A welding robot stands on a hollow pedestal whose upper part leans 30° forward. This part closes the front, between two side plates.

- Side plates: 8 mm thick, inner faces 464 mm apart.
- Their front edges rise 650 mm from the floor plate's top face, then lean 30° forward for 275.5 mm.
- There they meet the underside of the top plate, which is square to the leaning part.
- These four neighbours, and a gusset 176 mm high at the middle of the foot, are welded to this part from outside. The side plates' front edges must stay free for that weld.
- Load: up to 17.5 kN along the wall when the arm brakes hard.
- Indoors, painted after welding.
- 200 a year.

One plate with one bend closes both the upright and the leaning part, so there is no weld across the knee, where the load changes direction. I cut it by laser from 8 mm S235, the side plates' thickness, and bend it 30° at an inner radius of 16 mm.

It is 464 mm wide and fills the gap. Its front face lies 8 mm behind the side plates' edges, which leaves a corner for a fillet weld down each side. Because of this setback, the legs measure 653 and 279 mm along the plate's middle, up to the point where their lines cross. Both ends are cut square and sit flat on floor plate and top plate.

The load gives 17,500 / (464 × 8) = 4.7 MPa, so strength is ample and the thickness serves stiffness and welding. At the knee the force tries to change the bend's angle; the welds to the side plates hold it there.

CAD program (CadQuery, mm):

```python
"""Front wall. Y points up from the floor plate's underside, so the wall's foot is at y = 20; the front looks to -X, and the side plates' upright front edges are at x = -240; z = 0 is the middle of the width."""

import math
import cadquery as cq


def sin(a):
    return math.sin(math.radians(a))


def cos(a):
    return math.cos(math.radians(a))


def tan(a):
    return math.tan(math.radians(a))


def polar(r, angle, at=(0, 0)):
    return at[0] + r * cos(angle), at[1] + r * sin(angle)


TILT = 30  # forward lean of the pedestal's upper part
PEDESTAL, KNEE, HEAD, PEDESTAL_WALL, WALL_INSET, WALL_BEND = 480, 670, 300, 8, 8, 16
FLOOR_T = 20
TOP_T = 24.5


def pedestal_line(inset):
    """The pedestal's outline at a distance from its front: foot, knee, head."""
    x, knee = inset - PEDESTAL / 2, KNEE + inset * tan(TILT / 2)
    return [(x, FLOOR_T), (x, knee), polar(HEAD - TOP_T + inset * tan(TILT / 2), 90 + TILT, (x, knee))]


front = pedestal_line(WALL_INSET)
back = pedestal_line(WALL_INSET + PEDESTAL_WALL)

half = PEDESTAL / 2 - PEDESTAL_WALL

result = (
    cq.Workplane("XY")
    .polyline(front + back[::-1])
    .close()
    .extrude(half, both=True)
    .edges("|Z")
    .edges(cq.selectors.NearestToPointSelector((*front[1], 0)))
    .fillet(WALL_BEND)
    .edges("|Z")
    .edges(cq.selectors.NearestToPointSelector((*back[1], 0)))
    .fillet(WALL_BEND + PEDESTAL_WALL)
)
```
